On a blower's motor base, a wall on each side braces a round plate, 480 mm across and 6 mm thick, against the upright that holds the vertical motor, and backs up a lifting lug. From the shaft axis and the plate's top, each wall's inner face is at 168 mm; the upright's edge meets it between 133.35 and 139.35 mm behind the axis and up to 55 mm high, the plate's nearest bolts are at 155.6 mm to the side and 155.6 mm in front and behind, with 20 mm washers, and the motor's terminal box overhangs one side from 181 mm up. The whole 84 kg unit is lifted by two lugs, one on each wall, the motor runs at 3,450 rpm, people handle the unit in service, and 240 walls are made a year.

A round plate only 6 mm thick bends easily under a rocking motor: its section is 480 x 6³ / 12 = 8,600 mm⁴. A wall of the same thickness standing on edge, 130 mm high, adds 6 x 130³ / 12 = 1.1 million mm⁴ along its line. That is why the brace is a tall plate and not a thicker base.

It is 278.7 mm long. One end is flush with the back of the upright, to which it is welded, and the other reaches equally far in front of the axis. Both ends stop 6 mm short of the nearest washers. The top stays 51 mm below the terminal box.

Each lug carries about 84 x 9.81 / 2 = 412 N, and the wall gives it an upright face to be welded to.

One shape serves both sides. It is laser cut from mild steel and painted with the welded base. The front top corner, which a hand can meet, is rounded to 8 mm, and the rear one to 3 mm.

CAD program (OpenSCAD, mm):

```openscad
// Side wall of the motor base, drawn lying flat: x runs forward from the shaft axis, y up from the plate's top,
// and z = 0 is the middle of the wall's thickness, 171 mm to the side of the axis.

$fn = 96;

CORNER_R = 3;
HAND_R = 8;
MOTOR_AXIS_H = 133.35;
MOUNT_T = 6;
CHEEK_H = 130;

y = MOTOR_AXIS_H + MOUNT_T;

module outline() {
    hull() {
        translate([-y, 0]) square([2 * y, CHEEK_H - HAND_R]);
        translate([y - HAND_R, CHEEK_H - HAND_R]) circle(r = HAND_R);
        translate([-y + CORNER_R, CHEEK_H - CORNER_R]) circle(r = CORNER_R);
    }
}

linear_extrude(height = MOUNT_T, center = true) outline();
```
